Hospital staff hang a portable label printer on a delivery robot, and this part holds it at the side of a post. The datum is the middle of two fixing points on the post's outer face.

- Post: face 30 wide. Two M4 screws enter it 6 above and 6 below the datum; their button heads are 2.2 high.
- Printer case: body 155 × 92 and 100 deep, hanging by a collar of 175 × 110. It lifts out upwards.
- Shelf frame: 155 above the datum.
- Bumper line: 190 outward from the post's face and 70 ahead of the datum, with a corner radius of 105 between the two; nothing may stick out beyond it.
- Load: a tug of 100 N towards the rear, at the far side.
- Wiped wet daily. 300 a year.

The case hangs by its collar, so it needs a ring rather than a box. A strip 28 high and 6 thick, bent four times, makes one: 177 × 113 outside and 165 × 101 inside. The body drops through with room for the screw heads, and the collar rests on the strip's edge. At the back the ends turn in by 30 each and leave the middle open, which saves a joint.

The tug sets the thickness. At the far side, 171 from the near front corner, 100 N gives 17 N m. The strip is weakest at its two screw holes, which leave 19 of its 28: the section modulus there is 19 × 6² / 6 = 114 mm³, so the stress is 150 MPa, against a yield of about 190 for 5052-H32. The inside bend radius of 9 suits this alloy at 6 mm.

The hoop reaches 177 outward and 23 ahead, inside the bumper line's two straights. The line's rounded corner sets where the two screw holes go. With the holes 28 from the hoop's front, the far front corner sticks out by 0.7: the bend's centre lies 77 outward and 48 ahead of the rounding's centre, so 90.7 away, and its outside radius of 15 makes that 105.7 against 105. So the holes are 23 from the front and the whole hoop sits 5 further back: the bend's centre is then 43 ahead and 88.2 away, which makes 103.2 and leaves 1.8. The near front bend ends 8 ahead of the holes, so the screw heads, 7.6 across, still lie flat. The two 4.5 holes are drilled after bending.

The part in OpenSCAD (millimetres):

```openscad
// Printer hoop.

$fn = 96;

CLEAR_4 = 4.5;
POST = 30;
HOLDER_H = 28;
HOLDER_D = 100;
HOLDER_T = 6;
HOLDER_R = 9;
HOLDER_FRONT = -28;
HOOP_W = 177;
HOOP_SET = 5;  // set back on its screws, to keep the far front corner inside the bumper line
HOOP_END = 30;
HOLDER_SCREWS = [[0, -6], [0, 6]];

front = HOLDER_FRONT + HOOP_SET;
back = HOLDER_D - POST / 2 + HOOP_SET;
eps = 0.01;

// The hoop's rectangle, inset on all sides, with corners of radius r.
module outline(inset, r) {
    translate([inset + r, front + inset + r])
        offset(r = r)
            square([HOOP_W - 2 * (inset + r), back - front - 2 * (inset + r)]);
}

// The section of bent sheet, open at the back.
module folded() {
    difference() {
        outline(0, HOLDER_R + HOLDER_T);
        outline(HOLDER_T, HOLDER_R);
        translate([HOOP_END, back - HOLDER_T - eps])
            square([HOOP_W - 2 * HOOP_END, HOLDER_T + 2 * eps]);
    }
}

module hoop() {
    difference() {
        linear_extrude(HOLDER_H, center = true)
            folded();
        for (p = HOLDER_SCREWS)
            translate([-eps, p[0], p[1]])
                rotate([0, 90, 0])
                    cylinder(d = CLEAR_4, h = HOLDER_T + 2 * eps);
    }
}

hoop();
```
